- Holds one of the two pins on which an air cylinder rocks, between two upright ears.
- Datum: the pin's axis and the ear's inner face.
- The ear is 12 mm thick, with a 36 mm bore on the axis and four countersunk holes for M8 × 20 screws, 70 × 58 mm apart.
- The cylinder's bush has a 32 mm collar whose face is 37 mm from the ear, inside.
- The pin is 20 mm in diameter and slides in by hand from outside. Its 35.5 mm head fills the outer 6 mm of the ear's bore. A groove 7 mm wide, centred 24 mm inside the ear's face, is there to retain it.
- Load: 1.5 kN across the pin, reversing.
- The cylinder must come out without removing this part. 400 a year.
- The pin is 64 mm long. While the arm that the cylinder drives is raised, one of its links stands 31 mm outside the ear, over the pin; with the arm lowered the way is free. The cylinder's check valves can trap air in it.

A pin held only by the ear would reach a long way to the bush. So the trunnion has a 40 mm boss that runs 36 mm inward and stops 1 mm short of the collar. The pin is then supported right beside its load.

A 36 mm pilot enters the ear by 6 mm and carries the 1.5 kN, at about 7 MPa, so the screws take no shear, only the tipping. The other half of the ear's bore is left for the pin's head, which bears on the pilot's end.

The flange is 110 mm across and 12 mm thick. The M8 × 20 screws cross the 12 mm ear and reach 8 mm into the flange: one diameter of thread, which is enough in steel. An M6 set screw through the boss drops into the pin's groove. First lower the arm on to its stops and let the trapped air out of the cylinder; then loosen the screw and the pin draws out. With the arm raised, the link would stop the pin after 31 mm.

It is turned from C45. Pilot, flange face and the 20 mm bore are finished in one chucking, so that the two pins line up across the ears.

The part in CadQuery (millimetres):

```python
"""Trunnion."""

import cadquery as cq

M6 = (6, 1)
M8 = (8, 1.25)
LEAD_IN = 0.5
SIDE_IN = 100
SLIP = 0.03
YOKE_W = 120
TRUNNION_BUSH = (20, 26, 15)
TRUNNION_COLLAR = (32, 3)
TRUNNION_PILOT, PILOT_END, YOKE_PLAY = 36, -6, 1  # the pilots sit in the ears, bored after welding
TRUNNION_D, TRUNNION_T, TRUNNION_BOSS, TRUNNION_HOLES = 110, 12, 40, (70, 58)
BOSS_END = SIDE_IN - YOKE_W / 2 - TRUNNION_COLLAR[1] - YOKE_PLAY
PIN_SCREW_AT = (TRUNNION_T + BOSS_END) / 2
TRUNNION = ([(TRUNNION_PILOT - 1, PILOT_END), (TRUNNION_PILOT - SLIP, PILOT_END + LEAD_IN), (TRUNNION_PILOT - SLIP, 0), (TRUNNION_D, 0), (TRUNNION_D, TRUNNION_T - 1),
             (TRUNNION_D - 2, TRUNNION_T), (TRUNNION_BOSS, TRUNNION_T), (TRUNNION_BOSS, BOSS_END - 1), (TRUNNION_BOSS - 2, BOSS_END)],
            [(TRUNNION_BUSH[0] + 1, PILOT_END), (TRUNNION_BUSH[0], PILOT_END + LEAD_IN), (TRUNNION_BUSH[0], BOSS_END)])


def spin(outside, inside):
    """Revolves an outline of (diameter, z) about Z."""
    points = [(d / 2, z) for d, z in outside + inside[::-1]]
    return cq.Workplane("XZ").polyline(points).close().revolve(360, (0, 0), (0, 1))


PIN_SCREW = cq.Workplane("YZ", origin=(TRUNNION_BOSS / 2, 0, PIN_SCREW_AT))

trunnion = (
    spin(*TRUNNION)
    .copyWorkplane(cq.Workplane("XY", origin=(0, 0, TRUNNION_T)))
    .rect(*TRUNNION_HOLES, forConstruction=True)
    .vertices()
    .hole(M8[0])
    .copyWorkplane(PIN_SCREW)
    .circle(M6[0] / 2)
    .cutBlind(-TRUNNION_BOSS / 2)
)

result = trunnion
```
